- Supports the lower run of a roller chain inside a small crawler, and is lifted by shims as the chain wears.
- Datum: inner face of the belly hatch that it stands on; y from the crawler's middle plane.
- Chain 05B: middle at y 16.5, pins from y 12.4 to 20.6, lower edge of the plates 8.1 mm above the hatch when new.
- A 1.21 mm shim lies underneath from the start.
- The hatch has two M3 threads on the shoe's centre line, at y 1 and y 8.
- It must pass a hatch opening 26 mm along the chain and 40 mm across, with R6.5 corners.
- The chain slides at 55 mm/s, both ways, in a closed hull.
- 20 a year.

The steel chain rubs on this piece, so the shoe should be the softer partner and cheap to replace. Phenolic laminate suits that, and 20 a year are quickly milled from plate.

The shoe is 15 mm long and 6.8 mm high. With its shim it reaches 8.0 mm, just under a new chain. The top is an arc that falls by 2 mm to each end, so links run on smoothly in both directions.

The width, y -3 to 19.5, reaches under both rows of chain plates and leaves a foot beside them for the screws. Their counterbores end at y 11, short of the chain's pins at 12.4. The heads may therefore stand slightly above the shoe without touching the chain.

The part in build123d (millimetres):

```python
"""Chain shoe. z counts from its underside, which lies on the first shim, 1.21 above the hatch."""

from build123d import *

X, Y, Z = Vector(1, 0, 0), Vector(0, 1, 0), Vector(0, 0, 1)
CUT = Mode.SUBTRACT
CLEARANCE = {2: 2.4, 2.5: 2.9, 3: 3.4, 4: 4.5, 5: 5.5}
COUNTERBORE = {3: 6, 4: 7.5, 5: 9.5}
SHOE = (-7.5, 7.5, -3, 19.5)
SHOE_H = 6.8
SHOE_CROWN = 2
SHOE_SCREWS, SHOE_SEAT = [(0, 1), (0, 8)], 4.8


def outline(points):
    """A face through the points; one given as (u, v, "arc") lies on an arc between its neighbours."""
    with BuildSketch(mode=Mode.PRIVATE) as sketch:
        with BuildLine():
            for k, p in enumerate(points):
                q = points[(k + 1) % len(points)]
                if len(p) == 3:
                    ThreePointArc(points[k - 1], p[:2], q)
                elif len(q) == 2:
                    Line(p, q)
        make_face()
    return sketch.sketch


def along_y(sketch, y0, y1, mode=Mode.ADD):
    extrude(Plane.XZ.offset(-y0) * sketch, amount=abs(y1 - y0), dir=Y * (y1 - y0), mode=mode)


def turned(profile, mode=Mode.ADD):
    """A profile of (radius, z), revolved about Z."""
    revolve(Plane.XZ * outline(profile), Axis.Z, mode=mode)


def seat(at, way):
    """The place whose z points along way."""
    return Location(Plane(at, x_dir=Y if abs(way.X) > 0.9 else X, z_dir=way))


def on_z(z, points, way=1):
    return [seat((x, y, z), Z * way) for x, y in points]


def sink(places, steps):
    """Holes of one form: steps are (diameter, depth) down from each place."""
    with BuildPart(mode=Mode.PRIVATE) as tool:
        points = [(d / 2, -depth) for d, depth in steps]
        turned([(0, points[0][1]), *points, *([(0, points[-1][1])] if points[-1][0] else [])])
    with Locations(*places):
        add(tool.part, mode=CUT)


def counterbored(places, m, above, depth):
    """The places are the faces that the heads bear on."""
    sink(places, [(COUNTERBORE[m], -above), (COUNTERBORE[m], 0), (CLEARANCE[m], 0), (CLEARANCE[m], depth)])


x0, x1, y0, y1 = SHOE
with BuildPart() as shoe:
    along_y(outline([(x0, 0), (x1, 0), (x1, SHOE_H - SHOE_CROWN), (0, SHOE_H, "arc"), (x0, SHOE_H - SHOE_CROWN)]), y0, y1)
    counterbored(on_z(SHOE_SEAT, SHOE_SCREWS), 3, SHOE_H - SHOE_SEAT, SHOE_SEAT)

result = shoe.part
```
